Two of these hold down the plastic tank of a spraying drone, so we need 60 a year. Each also ties a pair of hangers together across the tank.

Use the tank's underside as z = 0 and its middle as x = 0. The hangers are upright strips, 20 mm wide, with inner faces at x = ±82. Each has a 3.4 mm hole for an M3 screw at z = 169. Between them a groove runs over the tank, 20.4 mm wide, its floor at z = 156 and 3 mm below the tank's top. At both ends the floor turns down to the tank's sides on a 9 mm radius. The moulded tank's height scatters by about 1 mm either way.

The battery tray's underside is at z = 220, and screws and locknuts must be reached beneath it. In a bounce the loaded tank can push up with 26 N, shared by the two. Pesticide splashes are normal.

The tank's height varies, so this piece needs adjustment where it meets the hangers. I bend up both ends of a strip and give each ear an upright slot, 5.4 x 3.4 mm. An M3 screw can move 1.2 mm either way in it, which covers the scatter.

The strip is 20 mm wide to lie in the groove, and 164 mm over its ears to touch both hangers. The ears are 20 mm high, with the slot 13 mm above the groove's floor. That lifts screw and nut clear of the tank and leaves 44 mm below the tray for a spanner.

Thickness is 1.5 mm in 5052-H32, laser-cut, bent to a 2 mm inner radius and anodised against the splashes. With 13 N spread along it, bending is 267 N mm on 7.5 mm³, or 36 MPa.

CAD program (FreeCAD, mm):

```python
"""Clamp bar. Its underside is at z = 0 here, which is the groove's floor at z = 156 in the brief."""

import FreeCAD as App
import Part
from FreeCAD import Vector

M3_CLEAR = 3.4
TANK_W = 170
HANGER_W = 20
HANGER_T = 3
BAR_T, BAR_EAR, BAR_BEND, BAR_HOLE, BAR_SLOT = 1.5, 20, 2, 13, 5.4  # the slots take up the tank's scatter


def edges_at(shape, x, z):
    """Edges whose centres are at height z, at a distance x to either side of the middle."""
    centred = [(e, e.CenterOfMass) for e in shape.Edges]
    return [e for e, c in centred if abs(abs(c.x) - x) < 1e-3 and abs(c.z - z) < 1e-3]


w = TANK_W / 2 - HANGER_T
wi = w - BAR_T
corners = [(-w, BAR_EAR), (-w, 0), (w, 0), (w, BAR_EAR), (wi, BAR_EAR), (wi, BAR_T), (-wi, BAR_T), (-wi, BAR_EAR)]
points = [Vector(x, -HANGER_W / 2, z) for x, z in corners]
bar = Part.Face(Part.makePolygon(points + points[:1])).extrude(Vector(0, HANGER_W, 0))

# Bends, then the ears' corners
bar = bar.makeFillet(BAR_BEND, edges_at(bar, wi, BAR_T))
bar = bar.makeFillet(BAR_BEND + BAR_T, edges_at(bar, w, 0))
bar = bar.makeFillet(3, edges_at(bar, w - BAR_T / 2, BAR_EAR))

# Upright slot through both ears
x = -TANK_W / 2
r = M3_CLEAR / 2
low = BAR_HOLE - (BAR_SLOT - M3_CLEAR) / 2
high = BAR_HOLE + (BAR_SLOT - M3_CLEAR) / 2
slot = Part.Wire([
    Part.LineSegment(Vector(x, r, low), Vector(x, r, high)).toShape(),
    Part.Arc(Vector(x, r, high), Vector(x, 0, high + r), Vector(x, -r, high)).toShape(),
    Part.LineSegment(Vector(x, -r, high), Vector(x, -r, low)).toShape(),
    Part.Arc(Vector(x, -r, low), Vector(x, 0, low - r), Vector(x, r, low)).toShape(),
])
bar = bar.cut(Part.Face(slot).extrude(Vector(TANK_W, 0, 0)))

result = bar
Part.show(result)
```
